Sheet covers close the sides of a machine frame made of S235 tube with 4 mm walls. We need the small stand-off that carries a cover at each of its screws. There are 18 on a machine, or 1,080 a year.

Measure from the tube's outer face. The cover's outer face lies 17 mm out, and the sheet is 1.52 mm thick. The cover's edges are folded back 13 mm toward the frame and must not touch it. Each cover is held by M6 x 12 button-head screws through 6.6 mm holes, and comes off for service.

The heaviest cover weighs about 9 kg and hangs on three of these, so 30 N each. People also lean on the covers. Water and slurry run down behind them.

A stand-off at every screw keeps the cover's folded edges 4 mm clear of the frame and gives the screw its thread.

It is a plain ring, 16 mm across and 15.48 mm long, which is the 17 mm stand-off less the sheet. With over a thousand a year and no shoulder or flat, it is quickly made on a bar lathe: drilled, tapped M6 and parted off.

The thread runs right through. The screw uses up to 10.5 mm of it and ends at least 5 mm short of the tube, so it can't bottom before the cover is tight. Threads cut in the tube's own 4 mm wall would be shorter and would need a loose spacer.

At 16 mm there are 5 mm of steel round the thread for the weld. The material is S235 like the tube, so it welds without trouble and is painted with the frame.

The part in CadQuery (millimetres):

```python
"""Cover boss."""

import cadquery as cq

THIN = 1.52
STAND_OFF = 17


def ring(d, bore, height):
    return cq.Workplane("XY").circle(d / 2).circle(bore / 2).extrude(height)


result = ring(16, 6, STAND_OFF - THIN)
```
